At the top of its swing, each of the robot's three elbows comes up through the cell's clear roof. The opening has to be closed so that nobody can touch the elbow and no wash water falls in. People look through the roof, so it must stay clear there.

Datum: the centre of the opening, on the roof's upper face; x points away from the robot. The opening is 150 mm along x and 190 mm across, with 25 mm corner radii, in a 6 mm sheet. The elbow rises 27 mm above the roof, between x = -35 and x = 40, and is 130 mm wide. The roof has four 7.5 mm holes at x = ±32, y = ±113 for M6 screws with 18 mm washers.

Make 75 a year. A simple form is all the tooling we can pay for.

A shallow clear bubble from one sheet has no seams to leak. Polycarbonate takes a knock without shattering, and vacuum forming needs only a simple form.

The inside matches the opening at its base, 150 x 190 mm with 25 mm corners, so no ledge narrows the elbow's way. It is 40 mm high, which leaves 13 mm over the elbow.

The process sets the rest. The walls lean 5° so that the dome comes off its form, and the edges are rounded so that the sheet isn't drawn thin. The dome has about 1.6 times the area of the flat sheet it is drawn from, so 2 mm sheet would leave only 1.2 mm on average. So it is formed from 4 mm sheet: that leaves about 2.4 mm on average, less where it draws most, and a flange of nearly 4 mm. The model shows the dome at an even 2.4 mm and the flange at 4 mm. The roof's designer is asked for M6 x 20 screws instead of M6 x 16: through the flange, a 1.6 mm washer and the 6 mm roof, the short ones would reach only 4.4 mm into their nuts. The model shows only their holes.

A flat flange of 180 x 250 mm lies on the roof round the opening. It is widest at the two ends where the screws are, so that the 18 mm washers sit flat. The holes are 7.5 mm for M6, like the roof's, because a formed sheet is never quite to size.

Screws alone wouldn't keep wash water out: the flange's long sides have none, so water would creep under a dry flange and fall in. The whole flange and the four washers are therefore bedded on neutral-cure silicone that is safe on polycarbonate. The screws are tightened only until it oozes out all round, and it cures before the first wash.

The model, in CadQuery:

```python
"""Elbow dome."""

import cadquery as cq

PANE_T = 6
DOME_SIZE = (150, 190)
DOME_H = 40
DOME_FLANGE = (90, 125)  # bedded all over on silicone
DOME_SCREW = (32, 113)
DOME_WALL, DOME_FLANGE_T = 2.4, 4  # 4 mm sheet; the dome's wall is its average once drawn
DOME_DRAFT, DOME_CORNER, DOME_KNUCKLE = 5, 25, 6

PANE_SCREW_HOLE = 7.5


def dome_form(wall, flange_t):
    """The inside of an elbow dome on a base plate; the dome is grown by wall, the plate by flange_t."""
    x, y = DOME_FLANGE
    width, length = [size + 2 * wall for size in DOME_SIZE]
    profile = cq.Sketch().rect(width, length).vertices().fillet(DOME_CORNER + wall)
    plate = (
        cq.Workplane("XY", origin=(0, 0, -PANE_T))
        .rect(2 * x, 2 * y)
        .extrude(PANE_T + flange_t)
    )
    foot = cq.selectors.BoxSelector(
        (1 - x, 1 - y, flange_t - 0.1), (x - 1, y - 1, flange_t + 0.1), boundingbox=True
    )
    return (
        cq.Workplane("XY")
        .placeSketch(profile)
        .extrude(DOME_H + wall, taper=DOME_DRAFT)
        .faces(">Z")
        .edges()
        .fillet(DOME_KNUCKLE + wall)
        .union(plate)
        .edges(foot)
        .fillet(DOME_KNUCKLE - flange_t)
    )


outside, inside = dome_form(DOME_WALL, DOME_FLANGE_T), dome_form(0, 0)
screw_holes = (
    cq.Workplane("XY")
    .rarray(2 * DOME_SCREW[0], 2 * DOME_SCREW[1], 2, 2)
    .circle(PANE_SCREW_HOLE / 2)
    .extrude(DOME_FLANGE_T)
)

result = outside.cut(inside).cut(screw_holes)
```
